This part joins a running robot's pelvis to the output of the drive that turns its trunk; 30 are needed a year. Taking the pelvis' two pillar tops as height 0 and the drive's axis as centre, the pillars stand 34 to 62 mm ahead and behind, with 5.5 mm screw holes from below at (±44, ±13.5) and 5 mm dowels at (±55, 0) that stand 6 mm high. The drive's 55 mm flange looks down at height 10, with a 26 mm recess 3 mm deep, eight M5 screws on a 39 mm circle, the first 22.5 degrees from straight ahead, and a 5 mm dowel at (-19.5, 0) standing out 4 mm; round it, beyond a 68 mm opening, the turning trunk begins at height 8, and the joint sees 80 N m of twist and 400 N m of fore-and-aft tilt outdoors.

Tilt decides this plate. Over screws 88 mm apart, 400 N m becomes 4.5 kN at each pillar, or 2.3 kN a screw. Between hub and screws that bends a section 49 mm wide and 7 mm thick to about 185 MPa, well below the 500 at which 7075 yields. But a sharp corner at the hub's foot, in that very section, would about double the stress there, to some 370 MPa, and as the tilt comes and goes in running, a crack would start from it. So the hub's foot has a 3 mm radius, which keeps the stress there to about 1.2 times the 185, or 220 MPa, and still clears the drive and the trunk's 68 mm opening. To the left and right, where the plate reaches only 1.5 mm past the hub, the radius is cut off at the plate's edge; the tilt bends the plate ahead of the hub and behind it, where the radius is whole.

The 7 mm also leaves 1 mm below the turning trunk. A 55 mm hub rises 3 mm more to the drive's flange, and a 2.5 mm spigot centres it there. The eight M5 heads sink 5 mm into the underside and end flush with it. The pillar screws come from below, so their M5 threads are cut right through the plate. The outline is widest round the hub and tapers to the pillars. The pillar dowel holes are 0.1 mm large, so that the plate lifts off.

The part in CadQuery (millimetres):

```python
"""Waist plate. X is forward and Z up. Z counts from the robot's hip axes, so the pillar tops, the brief's height 0, are at Z 171."""

import math
import cadquery as cq

CLEARANCE = {2.5: 2.9, 3: 3.4, 4: 4.5, 5: 5.5, 6: 6.6}
CAP_HEAD = {2.5: 4.5, 3: 5.5, 4: 7, 5: 8.5, 6: 10}  # ISO 4762
PLAY, LEAD_IN = 0.04, 0.5  # on a pilot's diameter; its chamfer
SLIP = 0.02  # a dowel in the reamed hole of the piece that comes off
DOWEL = 5
FACE = 4
PILOT_DEEP = 3
SEAT = 3
CARRIER_LIP = 2.5  # behind the inner ring

# The medium drive
SEAL = (55, 63, 5)
BEARING = (50, 80, 13)
OUT, OUT_GRIP, OUT_PILOT = (8, 39, 5), 5, 26
OUT_DOWEL = (5, 26)

WAIST_FACE = 185
PILLAR_TOP = 171
PILLAR_SCREW = (44, 13.5)
WAIST_PLATE = 7
HUB_ROOT = 3  # radius at the hub's foot, against cracks


def polar(radius, angle):
    return radius * math.cos(math.radians(angle)), radius * math.sin(math.radians(angle))


def belt(circles, z):
    """A closed outline at height z: a belt laid anticlockwise round circles (x, y, radius)."""
    runs = []
    for a, b in zip(circles, [*circles[1:], circles[0]]):
        angle = math.degrees(math.atan2(b[1] - a[1], b[0] - a[0]) - math.acos((a[2] - b[2]) / math.dist(a[:2], b[:2])))
        runs.append(angle)
    spans = []
    for (x, y, r), come, go in zip(circles, [runs[-1], *runs], runs):
        sweep = (go - come) % 360
        offsets = [polar(r, come + sweep * t) for t in (0, 0.5, 1)]
        spans.append([(x + dx, y + dy) for dx, dy in offsets])
    wire = cq.Workplane("XY", origin=(0, 0, z)).moveTo(*spans[0][0])
    for k, (start, mid, end) in enumerate(spans):
        if k:
            wire = wire.lineTo(*start)
        wire = wire.threePointArc(mid, end)
    return wire.close()


PILLAR_SCREWS = [(i * PILLAR_SCREW[0], j * PILLAR_SCREW[1]) for i in (-1, 1) for j in (-1, 1)]
PILLAR_DOWELS = [(-55, 0), (55, 0)]

top = PILLAR_TOP + WAIST_PLATE
hub = SEAL[0] / 2
hub_top = WAIST_FACE - FACE

part = belt(
    [(54, -12, 8), (54, 12, 8), (0, 0, 29), (-54, 12, 8), (-54, -12, 8), (0, 0.01, 29)], PILLAR_TOP
).extrude(hub_top - PILLAR_TOP)

# Cuts the plate down to its thickness round the hub, and leaves the radius at the hub's foot
around_hub = (
    cq.Workplane("XZ")
    .moveTo(hub + HUB_ROOT, top)
    .lineTo(70, top)
    .lineTo(70, WAIST_FACE)
    .lineTo(hub, WAIST_FACE)
    .lineTo(hub, top + HUB_ROOT)
    .tangentArcPoint((hub + HUB_ROOT, top), relative=False)
    .close()
    .revolve(360, (0, 0, 0), (0, 1, 0))
)
part = part.cut(around_hub)

# The spigot that sits in the drive's output flange
spigot = (
    cq.Workplane("XY", origin=(0, 0, hub_top))
    .circle((OUT_PILOT - PLAY) / 2)
    .extrude(PILOT_DEEP - 0.5)
    .edges(">Z")
    .chamfer(LEAD_IN)
)
part = part.union(spigot)

# The hole for the output flange's dowel
dowel_foot = 0.5 - (SEAT + BEARING[2]) - CARRIER_LIP
dowel_floor = dowel_foot + OUT_DOWEL[1] + 1
part = (
    part.copyWorkplane(cq.Workplane("XY", origin=(0, 0, hub_top)))
    .pushPoints([(-OUT[1] / 2, 0)])
    .hole(OUT_DOWEL[0] + SLIP, dowel_floor - FACE)
)

# Output screws, with their heads sunk from below
part = (
    part.faces("<Z")
    .workplane(origin=(0, 0, PILLAR_TOP))
    .polarArray(OUT[1] / 2, 180 / OUT[0], 360, OUT[0])
    .cboreHole(CLEARANCE[5], CAP_HEAD[5] + 1, hub_top - OUT_GRIP - PILLAR_TOP)
)

# Pillar screws and dowels
part = part.copyWorkplane(cq.Workplane("XY", origin=(0, 0, top))).pushPoints(PILLAR_SCREWS).hole(5, WAIST_PLATE)
part = part.copyWorkplane(cq.Workplane("XY", origin=(0, 0, top))).pushPoints(PILLAR_DOWELS).hole(DOWEL + 0.1, WAIST_PLATE)

result = part
```
